- Magnetises one pole of a stepper motor: at least 80 ampere-turns from a driver that gives 4.2 A rms.
- Datum: front face of the 54 mm stator, and the motor's axis.
- Insulated pole: up to 8.7 mm wide. Caps add 1 mm at each end, with 0.9 mm edge radii.
- At the stack's ends the flanges stand 19.9 and 24.5 mm from the axis.
- The next coil begins beyond a plane 22.5° from the pole's centreline.
- The pole's shoe is wider than the insulated pole, and the slot mouth is 1.8 mm.
- Both ends go to a 1 mm board whose underside is 60.4 mm from the datum.
- Heat leaves through the stator, in a 40 °C workshop.
- 240,000 a year.

A finished coil can't pass the pole's shoe, so the wire is wound in place by a needle through the slot mouth. Twenty turns at 4.2 A give 84 ampere-turns.

The wire is 0.7 mm enamelled copper, 0.76 mm over the enamel, which leaves the needle room in the 1.8 mm mouth. It is about 2.8 m long, so it has 0.0175 × 2.8 / 0.385 = 0.13 ohm at 20 °C and loses 2.2 W at 4.2 A. With the copper at 100 °C both are 0.39% × 80 = 31% higher: 0.17 ohm and 2.9 W. At 11 A/mm² it depends on the stator to carry that heat away.

The turns lie in five layers at 0.77 mm pitch. Each turn moves on by half a pitch over each end of the stack, so the long runs stay straight. The last layer has three turns and keeps about 0.5 mm from the plane shared with the next coil. The first lead has its own lane beside the yoke. Both ends stand 0.6 mm through the board for soldering.

The part in build123d (millimetres):

```python
"""Coil. Drawn over its enamel."""

import math
from build123d import *

STACK_L = 54
POLE_W = 6.5
YOKE_X = 25.4
LINER_PLAY, LINER_T, LINER_DRAFT = 0.02, 0.85, 0.5
LINER_L = STACK_L / 2 - 0.1  # the two halves meet in the middle of the stack; varnish seals the seam
CAP_T = 1
CAP_R = 0.9
WALL_H = 6.4
WIRE_D, ENAMEL, WIRE_PITCH, WIRE_LIFT = 0.7, 0.03, 0.77, 0.38
TURNS, TURNS_A_LAYER, LEAD_LANE = 20, 4, 0.5
COIL_BOARD_T = 1
LEAD_OUT = 0.6


def lean(height, degrees):
    return height * math.tan(math.radians(degrees))


LINER_LEAN = lean(LINER_L, LINER_DRAFT)


def coil_corners():
    """The wire's way round the pole on +X, as corners with their bend radii. It moves on by half a pitch over each end of the stack,
    and climbs a layer where it turns back. The first lead has a lane of its own beside the yoke."""
    inset = LINER_PLAY + LINER_T + LINER_LEAN + WIRE_LIFT

    def corner(step, layer, side, rear, climb=0):
        swing = (step - 0.5) % (2 * TURNS_A_LAYER)
        lane = LEAD_LANE + min(swing, 2 * TURNS_A_LAYER - swing) if step else 0
        beyond = CAP_T + WIRE_LIFT + (layer + climb) * WIRE_PITCH
        return (Vector(YOKE_X - inset - lane * WIRE_PITCH, side * (POLE_W / 2 + inset + layer * WIRE_PITCH), STACK_L + beyond if rear else -beyond),
                CAP_R + WIRE_LIFT + layer * WIRE_PITCH)

    way = []
    for turn in range(TURNS):
        layer, following = max(turn - 1, 0) // TURNS_A_LAYER, turn // TURNS_A_LAYER
        way += [corner(turn, layer, 1, True), corner(turn, layer, 1, False), corner(turn + 0.5, layer, -1, False), corner(turn + 0.5, layer, -1, True, following - layer)]
    for end in (0, -1):
        way[end] = (Vector(way[end][0].X, way[end][0].Y, STACK_L + WALL_H + COIL_BOARD_T + LEAD_OUT), 0)
    return way


def coil_bends():
    """Start, end and radius of each square bend, with the headings before and after it. The straight runs keep their lane."""
    way, bends = coil_corners(), []
    for (before, _), (at, radius), (after, _) in zip(way, way[1:], way[2:]):
        inward, onward = [Vector(0, run.Y, run.Z).normalized() for run in (at - before, after - at)]
        bends.append((at - inward * radius + Vector((before - at).X / 2, 0, 0), at + onward * radius + Vector((after - at).X / 2, 0, 0), radius, inward, onward))
    return bends


way = coil_corners()
with BuildPart() as coil:
    with BuildLine() as wire:
        at = way[0][0]
        for start, end, radius, inward, onward in coil_bends():
            leg = math.sqrt(2 * radius ** 2 + (end - start).X ** 2 / 2) - radius
            first, second = start + inward * leg, end - onward * leg
            Line(at, start)
            TangentArc(start, (first + second) / 2, tangent=inward)
            TangentArc((first + second) / 2, end, tangent=second - first)
            at = end
        Line(at, way[-1][0])
    with BuildSketch(Plane(way[0][0], z_dir=way[1][0] - way[0][0])):
        Circle(WIRE_D / 2 + ENAMEL)
    sweep(path=wire.wire())

result = coil.part
```
